The rod carries an air piston's push to a guided carriage. Measure forwards from the seat in the piston, with the rod home.

- Piston, 6061-T6: a 7.95 mm socket, 3 deep, ends at the seat. Behind it a 1/4-28 UNF hole runs 10.2 mm to the rear face, countersunk 90° to 7.6 mm. Only 1.8 mm is free beyond that face.
- Bush: bore 7.97, from 71.5 to 84.2.
- Cylinder nose: ends at 85.7. A 1/4 in spanner must grip the rod just in front of it.
- Coupler: 5/16-24 UNF, 12.7 deep; the rod ends at 104.75.

The stroke is 38.1 mm, a million times, in coolant mist. The push is up to 975 N. The piston joint must be airtight and must not unscrew when the coupler is tightened.

Bar in 304 stainless is ground to 7.92 mm, which gives 0.05 mm of play in the bush, and both ends are turned and threaded. I prefer 304 to free-cutting 303, which may split when its end is formed.

A square shoulder seats in the piston on π/4 × (7.92² − 6.35²) = 17.6 mm². Tightening to 2.5 Nm puts 112 MPa there and the push adds at most 55 MPa, within the aluminium's yield of about 276 MPa. A 5.1 mm relief lets the stud screw in until the shoulder seats.

Sealant closes the thread. The stud's end is then orbit formed into the countersink. That locks the joint with a crown of only 0.7 mm, where a nut would not fit in 1.8 mm.

The flats are 6.35 mm across and 6.35 mm long, between nose and load thread, so they are fully in reach with the rod home.

At full stroke 57 mm stands out of the nose, so I rely on the carriage's guide to take side loads.

CAD program (CadQuery, mm):

```python
"""Piston rod. Load thread, spanner flats, ground shank and the piston's stud with its formed head; z = 0 is the tip."""

import cadquery as cq

INCH = 25.4
BODY_L = 100.5
CAP_L = 6.5
NOSE_L = 0.5 * INCH
CAP_SPIGOT = 12
ROD_D = 7.92
ROD_THREAD_L = 0.5 * INCH
ROD_CHAMFER = 0.7
ROD_FLATS, ROD_FLATS_L = 0.25 * INCH, 0.25 * INCH
STUD_D = 0.25 * INCH
STUD_RELIEF_D, STUD_RELIEF_W = 5.1, 1.5
RIVET_D, RIVET_CROWN = 7.6, 0.7  # the stud's end is orbit formed into the piston's countersink
RIVET_SINK = (RIVET_D - STUD_D) / 2
RIVET = [(STUD_D / 2, -RIVET_SINK), (RIVET_D / 2, 0), (RIVET_D / 2 - RIVET_CROWN, RIVET_CROWN), (0, RIVET_CROWN)]
PISTON_L = 20
PISTON_POCKET = 10
SOCKET_L = 3
BOSS_L = 3.2
BUMPER_T = 2
CAP_Y = BODY_L - CAP_L
CAP_FACE_Y = CAP_Y - CAP_SPIGOT
PISTON_Y = CAP_FACE_Y - BUMPER_T - PISTON_L
TIP_Y = -NOSE_L - ROD_FLATS_L - ROD_THREAD_L
HUB_Z, HUB_END = PISTON_POCKET + SOCKET_L, PISTON_L + BOSS_L  # the piston's thread
ROD_L, STUD_L = PISTON_Y + HUB_Z - TIP_Y, HUB_END - HUB_Z  # tip to shoulder, shoulder to the piston's rear
tail = RIVET

relief_z = ROD_L + STUD_RELIEF_W
rod = (
    cq.Workplane("XZ")
    .polyline([(0, 0), (ROD_D / 2 - ROD_CHAMFER, 0), (ROD_D / 2, ROD_CHAMFER), (ROD_D / 2, ROD_L),
               (STUD_RELIEF_D / 2, ROD_L), (STUD_RELIEF_D / 2, relief_z), (STUD_D / 2, relief_z),
               *[(r, ROD_L + STUD_L + z) for r, z in tail]])
    .close()
    .revolve(360, (0, 0, 0), (0, 1, 0))
)
flats = (
    cq.Workplane("XY", origin=(0, 0, ROD_THREAD_L))
    .pushPoints([(0, -(ROD_FLATS + ROD_D) / 2), (0, (ROD_FLATS + ROD_D) / 2)])
    .rect(2 * ROD_D, ROD_D)
    .extrude(ROD_FLATS_L)
)

result = rod.cut(flats)
```
